The strap goes most of the way round the thigh and holds a walking aid's cuff on. Angles run round the cuff from its front middle, by the inner side of the thigh.

- It starts at 25°, on hook tape that is 52 mm high on the cuff's front, and is sewn to that tape.
- At the middle setting it lies on a radius of 72 mm, as far as a ladder lock at 250°.
- The lock's bar is 3 mm thick and its opening 51 mm wide. The strap turns round the bar and comes back on itself. A hook patch 19 mm long, 44 mm wide and 1 mm thick is sewn under the tail's end, and holds it to the strap's outer face.
- It must let out by at least 127 mm, for thighs up to 560 mm round: at the middle setting the ring is 452 mm round, and the cuff's plate, tape and pad take 20 mm of that.
- Load: the cuff pulls away from the thigh with 62 N at worst.
- Worn over trousers, in sweat and rain, by a new person each day.
- Quantity: 4,000 a year.

The strap must grip hook tape, pass a lock and spread 62 N over the thigh. I use webbing with loop pile on both faces, 1.5 mm thick, so it sticks whichever face meets a hook. It is die cut flat.

The width is 50 mm, which runs in the lock's 51 mm opening. On a thigh about 140 mm across, 62 N is then only about 9 kPa.

Length follows from the path. From 25° to 250° takes 286 mm, and the turn round the bar about 13 mm. A tail of some 150 mm comes back along the strap, which makes about 450 mm. Letting out 127 mm for the biggest thigh leaves only about 25 mm: the hook patch and little more, but enough to pinch and pull.

The end on the cuff has R12 corners. The tail's end is cut square.

CAD program (build123d, mm):

```python
"""Thigh strap, as worn at the middle setting. The origin is the middle of its front end's outer face, at 25 degrees on the cuff; x runs along the strap there, and z toward the thigh."""

import math
from build123d import *

RIGHT, LEFT = SIDES = (-1, 1)
BACK_Y = 32
BACK_R = 160
ARM_HEADING = 57
INSERT_SINK = 0.6
SPOOL_Z = (36, 58.5)
BLOCK_BACK = 24
BLOCK_TOP = 24
GUARD_T, GUARD_R, GUARD_CORNER, GUARD_JOG, GUARD_LAP = 0.5, 22.4, 16, 22, 7  # a foil round the wire coil, from the chassis over the pins of J3 to the main board
PLATE_R = 71
PLATE_T = 2.2
PAD_T, PAD_H, PAD_ARC = 5, 74, 136
PATCH_T = 1
PATCH_H = 52
PATCH_ARC = 30
THIGH_STRAP_T, THIGH_STRAP_W, THIGH_STRAP_FROM = 1.5, 50, 25
TAB_T = 1.5
TAB_H = 54
TAB_ARC = 33
STRAP_R = PLATE_R + PATCH_T + THIGH_STRAP_T
THIGH_LOCK_AT, THIGH_TAIL_ARC = 250, 120  # a ladder lock and a spare tail set the cuff for thighs of 390 to 560 round
WEB_T, BELT_WEB, SHOULDER_WEB, SUSPENDER_WEB = 1, 38, 25, 15
LOCK_BAR, LOCK_PITCH, LOCK_WRAP, LAYER_GAP, SEWN_LAP = 3, 9, 45, 0.1, 24  # a ladder lock takes its strap so far past half a turn
BELT_Z, BELT_H, BELT_T, BELT_FROM = 10, 48, 4, 24
HIP_TURN, HIP_R, BELT_LAP = 30, 115, 28
WAIST_TURN = 180 - ARM_HEADING - HIP_TURN
BELT_WING_WAY = [(17, BACK_R - BELT_T), 4.5, (ARM_HEADING - BELT_FROM - 17, 8), 100, (HIP_TURN, HIP_R - BELT_T)]
KEEPER_AT, KEEPER_W, KEEPER_FOOT = 14, 16, 7  # each webbing comes back from the buckle, through a keeper on the hip; the belt sets from 780 to 1300 round
BACK_PAD_H, BACK_PAD_T = 64, 5
BELLY_PAD_H = 32
BELLY_PAD_T = 4
BELLY_PAD_ARC = 44
WING_PAD_ARC = 18
WING_PAD_T = 6
BUCKLE_SOCKET = 46
BUCKLE_PLUG = 27
BUCKLE_BAR = 7.5
LOOP_BAR = 3
HANGER_L = 40
ADJUSTER_UP = {RIGHT: 48, LEFT: 32}
ADJUSTER_L = 20
ADJUSTER_WRAP, ADJUSTER_LAP = 45, 20  # the strap climbs so steeply over the middle bar; its end goes round that bar, and is bar-tacked to itself
CUFF_TAB_L, CUFF_TAB_Z, SUSPENDER_LOCK_Z = 27, 23, 130  # over the ball; the lock sets the cuff's height
SUSPENDER_L, ELASTIC_TAIL = 319, 45  # one cut length for both legs: the forward leg's hangs slack
SHOULDER_WAY = {  # up the chest, over the shoulder, and down the back
    RIGHT: [120, (-16, 60, -60), 44, (56, 60, 54), 55, (23, 150, -4), 32, (109, 65, -8), 28, (45, 100, -8), 138, (-66, 15, -6), 50],
    LEFT: [73, (-12, 60, 60), 48, (15, 60, -60), 66, (41, 200, -41), 17, (120, 65, 5), 65, (47, 100, 12), 139, (-63, 15, -3), 50]}
SUSPENDER_WAY = {  # from the lock up to the belt
    RIGHT: [80, (27, 30, -50), 12, (64, 12, -17), 23, (-90, 12, -44), 17, (-72, 12, 32)],
    LEFT: [88, (-56, 20, 39), 15, (61, 20, 65), 64, (-21, 20, -46)]}
TAIL_L, TAIL_WAY = 180, {  # past its keeper the belt's free end folds over and hangs
    RIGHT: [17, (155, 2, 30), 18, (-175, 2, 50), 36, (15, 30, -20)],
    LEFT: [9, (130, 2, 11), 30, (-158, 2, -18), 88, (11, 30, 0)]}


def sin(degrees):
    return math.sin(math.radians(degrees))


def cos(degrees):
    return math.cos(math.radians(degrees))


def tan(degrees):
    return math.tan(math.radians(degrees))


def strap_spans(way, thick):
    """The bends of a strap that starts along x on z = 0, with its two ends: for each, stations (underside's middle, way across, normal, heading)."""
    at, heading, normal = Vector(), Vector(1, 0, 0), Vector(0, 0, 1)
    spans = [[(at, heading.cross(normal), normal, heading)]]
    for step in way:
        if not isinstance(step, tuple):
            at += heading * step
            continue
        angle, radius, skew = (*step, 0)[:3]
        line = heading.cross(normal) * cos(skew) + heading * sin(skew)
        centre = at + normal * (radius + thick if angle > 0 else -radius)
        drift = line * math.radians(abs(angle)) * (radius + thick / 2) * tan(skew)
        turns = [(k / 8, Axis((0, 0, 0), line), angle * k / 8) for k in range(9)]
        spans.append([(centre + (at - centre).rotate(*turn) + drift * f, line / cos(skew), normal.rotate(*turn), heading.rotate(*turn)) for f, *turn in turns])
        at, _, normal, heading = spans[-1][-1]
    return spans + [[(at, heading.cross(normal), normal, heading)]]


def strap_edge(way, thick, across, up):
    """One of a strap's four long edges."""
    spans, edges = [[at + side * across + normal * up for at, side, normal, _ in span] for span in strap_spans(way, thick)], []
    for last, points in zip(spans, spans[1:]):
        if (points[0] - last[-1]).length > 1e-6:
            edges.append(Edge.make_line(last[-1], points[0]))
        if len(points) > 1:
            flat = all(abs(p.Y + across) < 1e-6 for span in spans for p in span)
            edges.append(Edge.make_three_point_arc(*points[::4]) if flat else Edge.make_spline(points, parameters=list(range(9))))
    return edges


def strap_end(way, thick):
    """The place where a way ends: x along the strap, z its normal."""
    at, _, normal, heading = strap_spans(way, thick)[-1][0]
    return Plane(at, heading, normal).location


def strap(way, width, thick, corners=(0, 0)):
    """Webbing, foam or leather laid along a way; corners: the radii at its start and its end."""
    rails = [strap_edge(way, thick, across * width / 2, up * thick) for across, up in ((1, 0), (1, 1), (-1, 1), (-1, 0))]
    starts, ends = [rail[0] @ 0 for rail in rails], [rail[-1] @ 1 for rail in rails]
    with BuildPart() as band:
        if any(isinstance(step, tuple) and len(step) == 3 for step in way):
            sides = [Face.make_surface_from_curves(a, b) for k in range(4) for a, b in zip(rails[k - 1], rails[k])]
            add(Solid(Shell(sides + [Face(Wire.make_polygon(points)) for points in (starts, ends)])).fix())
        else:
            extrude(Face(Wire([*rails[0], *rails[1], Edge.make_line(*starts[:2]), Edge.make_line(*ends[:2])])), width, dir=(0, 1, 0))
        for end, radius in zip((Rot(0, 0, 180), strap_end(way, thick)), corners):
            if radius:
                with BuildSketch(Plane(end), mode=Mode.PRIVATE) as waste:
                    Rectangle(2 * radius, width + 2)
                    with Locations((-2 * radius, 0)):
                        RectangleRounded(4 * radius, width, radius, mode=Mode.SUBTRACT)
                extrude(waste.sketch, thick + radius / 3, both=True, mode=Mode.SUBTRACT)
    return band.part


def way_length(way, thick):
    return sum(math.radians(abs(step[0])) * (step[1] + thick / 2) / cos((*step, 0)[2]) if isinstance(step, tuple) else step for step in way)


def cut_to(length, way):
    """A way of webbing with the last straight that makes up its length."""
    return way + [length - way_length(way, WEB_T)]


def round_bar(thick):
    """The way round a lock's bar, and back on to the strap's own underside."""
    r = LOCK_BAR / 2
    fall = r * (1 + cos(LOCK_WRAP)) - (r + thick) * (1 - cos(LOCK_WRAP)) - LAYER_GAP
    return [(-180 - LOCK_WRAP, r), fall / sin(LOCK_WRAP), (LOCK_WRAP, r)]


def lock_lip(thick):
    """The middle of the lip that pinches the returning strap, from where the strap meets the bar."""
    return (strap_end(round_bar(thick), thick) * Pos(0, 0, thick + LOCK_BAR / 2)).position


def polar(radius, angle, z=0):
    return Vector(radius * cos(angle), radius * sin(angle), z)


def on_back(angle, into=0, z=0):
    """A place on the hollow back: x along it, away from the middle, z toward the wearer."""
    at = Vector((BACK_R + into) * sin(angle), BACK_Y + BACK_R - (BACK_R + into) * cos(angle), z)
    return Plane(at, polar(math.copysign(1, angle), angle), polar(1, angle + 90)).location


def belt_start(side):
    return on_back(side * BELT_FROM, z=BELT_Z)


def on_hip(side, angle, out=0):
    """A place on the outside of the belt, so many degrees past the end of a belt wing."""
    return belt_start(side) * strap_end(BELT_WING_WAY[:-1] + [(HIP_TURN + angle, HIP_R - BELT_T)], BELT_T) * Pos(0, 0, -out)


def doubled_back(gap, arc):
    """From the thigh lock's bar back along the cuff, so far off the strap, to so many degrees from the bar."""
    lead = math.degrees(math.acos((STRAP_R + LAYER_GAP - LOCK_BAR) / (STRAP_R + gap - LOCK_BAR)))
    straight = (STRAP_R + gap - LOCK_BAR) * sin(lead) + lock_lip(THIGH_STRAP_T).X
    return [*round_bar(THIGH_STRAP_T), straight, (-lead, LOCK_BAR), (lead - arc, STRAP_R + gap)]


def adjuster_hump():
    """How far the slide's middle bar stands in front of the outer bars, and the strap's straight between them."""
    reach, across = (ADJUSTER_L - LOOP_BAR) / 2, LOOP_BAR + 2 * WEB_T + LAYER_GAP
    rise = (reach * sin(ADJUSTER_WRAP) - across) / cos(ADJUSTER_WRAP)
    return rise, reach * cos(ADJUSTER_WRAP) + rise * sin(ADJUSTER_WRAP)


def shoulder_eye(side):
    """From a shoulder strap's front end: the sewn lap, the eye round the slide's middle bar, and down to the loop."""
    r, wrap, rise = LOOP_BAR / 2, ADJUSTER_WRAP, adjuster_hump()[0]
    front, back = ((rise + LOOP_BAR + more) / sin(wrap) for more in ((LOOP_BAR + WEB_T) * cos(wrap) - LAYER_GAP, WEB_T))
    return [ADJUSTER_LAP, (-wrap, r), front, (180, r), back, (wrap, r), ADJUSTER_UP[side] - back * cos(wrap)]


def shoulder_way(side):
    """From the eye through the loop, up through the slide over the eye, and on over the shoulder."""
    r, wrap, reach, straight = LOOP_BAR / 2, ADJUSTER_WRAP, (ADJUSTER_L - LOOP_BAR) / 2, adjuster_hump()[1]
    hump, (chest, *rest) = [(-wrap, r), straight, (2 * wrap, r + WEB_T + LAYER_GAP), straight, (-wrap, r)], SHOULDER_WAY[side]
    return [*shoulder_eye(side), (180, r), ADJUSTER_UP[side] - reach, *hump, chest - ADJUSTER_UP[side] - reach, *rest]


BACK_FLAT = on_hip(LEFT, WAIST_TURN).position  # where the belt runs straight across the back
TO_BUCKLE = BACK_FLAT.X - (BUCKLE_SOCKET + BUCKLE_PLUG) / 2 + BUCKLE_BAR
BELT_WAY = [(BELT_LAP + WAIST_TURN, HIP_R), TO_BUCKLE, *round_bar(WEB_T), TO_BUCKLE + lock_lip(WEB_T).X, (KEEPER_AT - 4 - WAIST_TURN, HIP_R + WEB_T + LAYER_GAP)]
KEEPER_STEP = (2 * WEB_T + LAYER_GAP - 3 * WEB_T * (1 - cos(60))) / sin(60)
THIGH_LOCK_ARC = math.degrees(LOCK_PITCH / (STRAP_R + LOCK_BAR / 2))
SEWN_EYE = [SEWN_LAP, *round_bar(WEB_T)[::-1]]
GUARD_JOG_R = round(((BLOCK_BACK - GUARD_R) / (1 - cos(GUARD_JOG)) - GUARD_T) / 2, 1)
BANDS = {  # way, width, thickness, corner radii at start and end
    "coil_guard": ([GUARD_R - GUARD_CORNER, (90, GUARD_CORNER - GUARD_T), BLOCK_TOP - GUARD_CORNER, (180, GUARD_R - GUARD_T),
                    (-GUARD_JOG, GUARD_JOG_R), (GUARD_JOG, GUARD_JOG_R), GUARD_LAP], SPOOL_Z[1] - SPOOL_Z[0], GUARD_T, (0, 0)),
    "cuff_pad": ([(PAD_ARC, PLATE_R - PLATE_T - PAD_T)], PAD_H, PAD_T, (14, 14)),
    "hook_patch": ([(PATCH_ARC, PLATE_R)], PATCH_H, PATCH_T, (8, 2)),
    "thigh_strap": ([(THIGH_LOCK_AT - THIGH_STRAP_FROM, STRAP_R - THIGH_STRAP_T), *doubled_back(PATCH_T, THIGH_TAIL_ARC)], THIGH_STRAP_W, THIGH_STRAP_T, (12, 0)),
    "lock_strap": ([(360 - THIGH_LOCK_AT - THIGH_LOCK_ARC - THIGH_STRAP_FROM, STRAP_R - THIGH_STRAP_T), *doubled_back(4 * LAYER_GAP, SEWN_LAP)], THIGH_STRAP_W, THIGH_STRAP_T, (12, 0)),
    "tail_patch": ([(PATCH_ARC / 2, STRAP_R)], THIGH_STRAP_W - 6, PATCH_T, (3, 3)),
    "strap_tab": ([(-TAB_ARC, STRAP_R)], TAB_H, TAB_T, (14, 3)),
    "belt_wing": (BELT_WING_WAY, BELT_H, BELT_T, (10, 4)),
    "belly_pad": ([(BELLY_PAD_ARC, BACK_R + INSERT_SINK - BELLY_PAD_T)], BELLY_PAD_H, BELLY_PAD_T, (8, 8)),
    "wing_pad": ([(WING_PAD_ARC, BACK_R - BELT_T - WING_PAD_T)], BELT_H, WING_PAD_T, (10, 10)),
    "back_pad": ([(WAIST_TURN - 1, HIP_R - BACK_PAD_T), BACK_FLAT.X - 1], BACK_PAD_H, BACK_PAD_T, (8, 8)),
    "right_belt_webbing": (BELT_WAY + cut_to(TAIL_L, TAIL_WAY[RIGHT]), BELT_WEB, WEB_T, (0, 0)),
    "left_belt_webbing": (BELT_WAY + cut_to(TAIL_L, TAIL_WAY[LEFT]), BELT_WEB, WEB_T, (0, 0)),
    "keeper": ([KEEPER_FOOT, (-60, WEB_T), KEEPER_STEP, (60, WEB_T), BELT_WEB + 1, (60, WEB_T), KEEPER_STEP, (-60, WEB_T), KEEPER_FOOT], KEEPER_W, WEB_T, (0, 0)),
    "hanger": ([HANGER_L, (180, BELT_T / 2), HANGER_L], SHOULDER_WEB, WEB_T, (0, 0)),
    "right_shoulder_strap": (shoulder_way(RIGHT), SHOULDER_WEB, WEB_T, (0, 0)),
    "left_shoulder_strap": (shoulder_way(LEFT), SHOULDER_WEB, WEB_T, (0, 0)),
    "right_suspender": (cut_to(SUSPENDER_L, SEWN_EYE + SUSPENDER_WAY[RIGHT]), SUSPENDER_WEB, WEB_T, (0, 0)),
    "left_suspender": (cut_to(SUSPENDER_L, SEWN_EYE + SUSPENDER_WAY[LEFT]), SUSPENDER_WEB, WEB_T, (0, 0)),
    "cuff_elastic": ([SUSPENDER_LOCK_Z - CUFF_TAB_Z - CUFF_TAB_L / 2 - LOCK_PITCH, *round_bar(WEB_T), ELASTIC_TAIL], SUSPENDER_WEB, WEB_T, (0, 0)),
    "cuff_tab": ([CUFF_TAB_L], SUSPENDER_WEB + 1, TAB_T, (3, 3))}

result = strap(*BANDS['thigh_strap'])
```
